- Sits between a towing eye bolt and the soft plastic deck of a river float, and keeps the eye's tilt from digging into the deck.
- Eye bolt: M6 stud, shoulder 14 mm across and 5.5 high. The middle of its ring is 20.5 mm above the shoulder's underside.
- Deck: flat, with a threaded insert 10 mm across, flush, on the same axis.
- Pull: 500 N in any direction round the eye, up to 45° above the deck.
- Clamped by the bolt. Wet rope drags across it; sun and grit.
- Four a float, so 400 a year.

At 45° the pull is 354 N along the deck and 354 N up. On the bare 14 mm shoulder, 354 × 20.5 / 7 adds 1.04 kN, so the bolt sees 1.4 kN and the shoulder's edge bites into the deck. The base doesn't ease the bolt: the eye still tips on its own shoulder, and its ring is then 23 mm above the insert, which holds the stud sideways. 354 × 23 / 7 adds 1.16 kN, so the bolt sees 1.5 kN. A flatter pull is worse: at 17° it is 478 N along the deck and 146 N up, the shoulder's edge pushes down with 478 × 23 / 7 = 1.57 kN, and the bolt sees 1.7 kN.

What the base does is spread that push on the deck. The push is greatest when the pull is level: 500 × 23 / 7 = 1.64 kN. Borne evenly by the half of its underside on that side, about 460 mm², it would be 3.6 MPa. The disc bends a little, so the pressure is higher near the shoulder, and a pull test, level and at 17° as well as at 45°, must settle it.

The pull comes from any side, so the base is round. Acetal is turned quickly from bar, takes up little water and is kind to the rope.

It is 4 mm high. The shoulder sits in a recess 14.5 mm wide, 2.5 mm above the deck, which centres it and keeps the eye low. The top slopes down to a 2.8 mm rim, so that rope slides over it. The bolt's hole is 6.6 mm.

The model, in build123d:

```python
"""Eye base."""

from build123d import *

BASE_D, BASE_H, BASE_RIM, BASE_TOP_D = 35, 4, 2.8, 18
EYE_SEAT, BASE_HOLE = 2.5, 6.6  # the eye's shoulder stands in a recess and clamps the base, which spreads its tilt on the deck
EYE_SHOULDER_D = 14
BASE_RECESS_D = EYE_SHOULDER_D + 0.5

with BuildPart() as base:
    with BuildSketch(Plane.XZ):
        Polygon((BASE_HOLE / 2, 0), (BASE_D / 2, 0), (BASE_D / 2, BASE_RIM), (BASE_TOP_D / 2, BASE_H), (BASE_RECESS_D / 2, BASE_H),
                (BASE_RECESS_D / 2, EYE_SEAT), (BASE_HOLE / 2, EYE_SEAT), align=None)
    revolve(axis=Axis.Z)

result = base.part
```
